In an audio unit the mains switch sits at the rear, and its button at the front. This part carries the push from one to the other.
- Front: the button has a round socket, 4.91 mm wide and 6.5 mm deep, with a boss 6.8 mm across round its mouth.
- Rear: a sleeve on the switch has a cross-shaped socket, 6.3 mm deep, for a spigot 5 mm across with 2 mm arms. One arm points along the offset between the axes.
- The mouths are 179 mm apart. The axes are parallel; the rear one lies 12 mm to the left and 6.9 mm higher.
- From 15 to 16 mm behind the front mouth it passes a steel window 16 wide x 14 high, centred on the front axis.
- Stroke 3.5 mm, and a shove of 50 N.
- Its rear end lies over live mains parts.
- 4,000 a year, pushed together by hand.

The two axes are 13.8 mm apart, so the rod is cranked. It runs straight through the steel window, then crosses over at 45 degrees, with bends of 8 mm radius on its middle line.

Over 179 mm, buckling decides the section. A flat ABS bar of 11 x 2 mm would give way at about 5 N. Two crossed ribs, 11 mm wide and 10 mm high, reach about 120 N as a straight bar, and no wall is much thicker than 2 mm. The offset adds bending, so the shove still has to be tested.

The material is flame-retardant ABS, because of the mains parts under the rear end. The rod lies flat in the mould's parting face, with the upright ribs slightly drafted, and needs no slides.

At both ends the ribs run on as 6 mm spigots within a 5 mm circle, chamfered to enter their sockets. The wider ribs behind them form shoulders that take the push. The cross shape in the sleeve keeps the crank from turning.

The part in CadQuery (millimetres):

```python
"""Push rod. A cranked bar of cross section.

The origin lies on the front axis, at the mouth of the button's socket. Y points to the rear, and X along the offset
to the rear axis: in the unit, seen from the front, that is to the left and 30 degrees upward.
"""

from math import hypot, radians, sqrt, tan
import cadquery as cq

T = 1  # sheet
FOOT_H = 5
FLOOR = FOOT_H + T  # inside face
MID = FLOOR + 18.2
WEB_Y = 24
POWER_X = 195
POWER_Z = MID - 7
PCB = 1.6
LONG_SPACER = 8
FILM_T = 0.5
FUSE_Z = FLOOR + FILM_T + LONG_SPACER
SWITCH_X = 183
SWITCH_Y = 212
SWITCH_AXIS = 8
PLUNGER_L = 16
SPIGOT_D = 5
SOCKET_L = 6
SLEEVE_L = 14
BUTTON_Y = 9
ROD = (11, 10, 2)
SWITCH_Z = FUSE_Z + PCB + SWITCH_AXIS
SLEEVE_Y = SWITCH_Y - PLUNGER_L + SOCKET_L - SLEEVE_L / 2
CRANK = hypot(SWITCH_X - POWER_X, SWITCH_Z - POWER_Z)


def cross():
    """The section of the push rod's spigots. It keys the rod's crank to the sleeve, and so to the switch's square plunger."""
    notch = SPIGOT_D - ROD[2]
    return (
        cq.Sketch()
        .circle(SPIGOT_D / 2)
        .rarray(SPIGOT_D, SPIGOT_D, 2, 2)
        .rect(notch, notch, mode="s")
        .reset()
    )


ROD_L = SLEEVE_Y - SLEEVE_L / 2 - BUTTON_Y


def rod_section(width, z=0, setback=0):
    knee = WEB_Y + 12 - BUTTON_Y
    bend = 8  # radius of the middle line
    w = width / 2
    small, large = (bend - w) / sqrt(2), (bend + w) / sqrt(2)
    # centres of the two bends
    x1, y1 = bend, knee - bend * tan(radians(22.5))
    x2, y2 = CRANK - bend, knee + CRANK + bend * tan(radians(22.5))
    return (
        cq.Workplane("XY", origin=(0, 0, z))
        .moveTo(-w, setback)
        .lineTo(-w, y1)
        .tangentArcPoint((x1 - large, y1 + large), relative=False)
        .lineTo(x2 + small, y2 - small)
        .tangentArcPoint((CRANK - w, y2), relative=False)
        .lineTo(CRANK - w, ROD_L - setback)
        .lineTo(CRANK + w, ROD_L - setback)
        .lineTo(CRANK + w, y2)
        .tangentArcPoint((x2 + large, y2 - large), relative=False)
        .lineTo(x1 - small, y1 + small)
        .tangentArcPoint((w, y1), relative=False)
        .lineTo(w, setback)
        .close()
    )


width, height, rib = ROD
ribs = cq.Workplane(
    obj=cq.Solid.makeLoft(
        [rod_section(rib + 0.1).val(), rod_section(rib, height / 2, 0.05).val()]
    )
).mirror("XY", union=True)
spigot = cq.Workplane("XZ").placeSketch(cross()).extrude(SOCKET_L, both=True)

rod = (
    ribs.union(rod_section(width).extrude(rib / 2, both=True))
    # the ribs run on as spigots
    .union(spigot)
    .union(spigot.translate((CRANK, ROD_L, 0)))
    .faces("<Y or >Y")
    .edges()
    .chamfer(0.4)
)

result = rod
```
